- Grips a nylon or polyurethane air tube, 3.9 to 4.1 mm outside, that is pushed in by hand. It must hold 33 N outward and let go when a sleeve is pressed.
- Heights are from the ring's seat. The seat is a plastic land, 8.0 to 8.6 mm diameter, in an 8.8 mm bore.
- A metal collar clamps the ring from above, over 7.3 to 8.6 mm diameter.
- Free room below: a cone from 8.0 mm at the seat to 4.3 mm at 2.7 below.
- The release sleeve's round nose, 4.8 mm outside, rests 1.0 mm below the seat and travels 0.8 mm further down. By then a 4.1 mm tube must be free.
- The ring also has to push the sleeve back; there is no other spring.
- Indoors, 0 to 60 °C. Quantity: 1,000,000 a year.

Steel edges have to bite the tube, yet spring clear 0.8 mm later, again and again. That makes this a leaf-spring problem first.

Six teeth lean in at 47° to a 3.7 mm circle, so even a 3.9 mm tube bends them. The nose meets them after 0.25 mm and swings them about 10°, to a 4.4 mm circle. The spring is then about 2.55 mm long and deflected 0.38 mm. In 0.08 mm strip that gives 3 × 190,000 × 0.08 × 0.38 / (2 × 2.55²) ≈ 1,330 MPa. Extra-hard 301 yields from about 1,500, so the strip can't be much thicker.

A progressive die makes it. The slots are 0.2 mm wide at the tips, 2.5 thicknesses, to keep the punches alive, and the bends have a radius of four thicknesses. The tips are arcs 0.9 mm wide. The teeth are bent against the punching direction so that the keen burr edge meets the tube; the grip depends on it.

The model, in CadQuery:

```python
"""Grab ring. Rim on z = 0, teeth leaning down. They open the way that they were bent, so the forming stress works against a set."""

from math import asin, cos, hypot, pi, radians, sin
import cadquery as cq

TUBE_D = 4
SOCKET_D = 8.8
STRIP, RIM_D, RIM_IN_D, ROOT_FILLET = 0.08, SOCKET_D - 0.1, 8.1, 0.04
TEETH = 6
TOOTH_ANGLE = 47
GRIP_D = TUBE_D - 0.3
ROOT_R, ROOT_W, TIP_GAP, BEND_R = 3.8, 2.4, 0.2, 4 * STRIP
LEAN = radians(TOOTH_ANGLE)
KNEE_R, KNEE_Z = ROOT_R - (BEND_R + STRIP) * sin(LEAN), (BEND_R + STRIP) * cos(LEAN) - BEND_R
BLADE_L = (KNEE_R - GRIP_D / 2) / cos(LEAN)
BEND_L = LEAN * (BEND_R + STRIP / 2)
TIP_R = ROOT_R - BEND_L - BLADE_L  # the hole in the middle of the flat blank, whose arcs are the tips
TIP_HALF = pi / TEETH - asin(TIP_GAP / 2 / TIP_R)
TIP_W, FLANK_L = 2 * TIP_R * sin(TIP_HALF), BLADE_L + TIP_R * (1 - cos(TIP_HALF))


def bend_point(radius, angle):
    return ROOT_R - radius * sin(angle), radius * cos(angle) - BEND_R


bend = (
    cq.Workplane("XZ")
    .moveTo(ROOT_R, 0)
    .threePointArc(bend_point(BEND_R, LEAN / 2), bend_point(BEND_R, LEAN))
    .lineTo(KNEE_R, KNEE_Z)
    .threePointArc(bend_point(BEND_R + STRIP, LEAN / 2), (ROOT_R, STRIP))
    .close()
    .extrude(ROOT_W / 2, both=True)
)
blade = (
    cq.Workplane(cq.Plane((KNEE_R, 0, KNEE_Z), xDir=(-cos(LEAN), 0, -sin(LEAN)), normal=(-sin(LEAN), 0, cos(LEAN))))
    .moveTo(0, -ROOT_W / 2)
    .lineTo(FLANK_L, -TIP_W / 2)
    .threePointArc((BLADE_L, 0), (FLANK_L, TIP_W / 2))
    .lineTo(0, ROOT_W / 2)
    .close()
    .extrude(-STRIP)
)
tooth = bend.union(blade)

root_l = RIM_IN_D / 2 - ROOT_R + STRIP / 2
roots = (
    cq.Workplane("XY")
    .polarArray(ROOT_R + root_l / 2, 0, 360, TEETH)
    .rect(root_l, ROOT_W)
    .extrude(STRIP)
)
ring = (
    cq.Workplane("XY")
    .circle(RIM_D / 2)
    .circle(RIM_IN_D / 2)
    .extrude(STRIP)
    .union(roots)
    .edges("|Z")
    .filter(lambda e: abs(hypot(e.Center().x, e.Center().y) - RIM_IN_D / 2) < 0.01)
    .fillet(ROOT_FILLET)
)
for i in range(TEETH):
    ring = ring.union(tooth.rotate((0, 0, 0), (0, 0, 1), i * 360 / TEETH))

result = ring
```
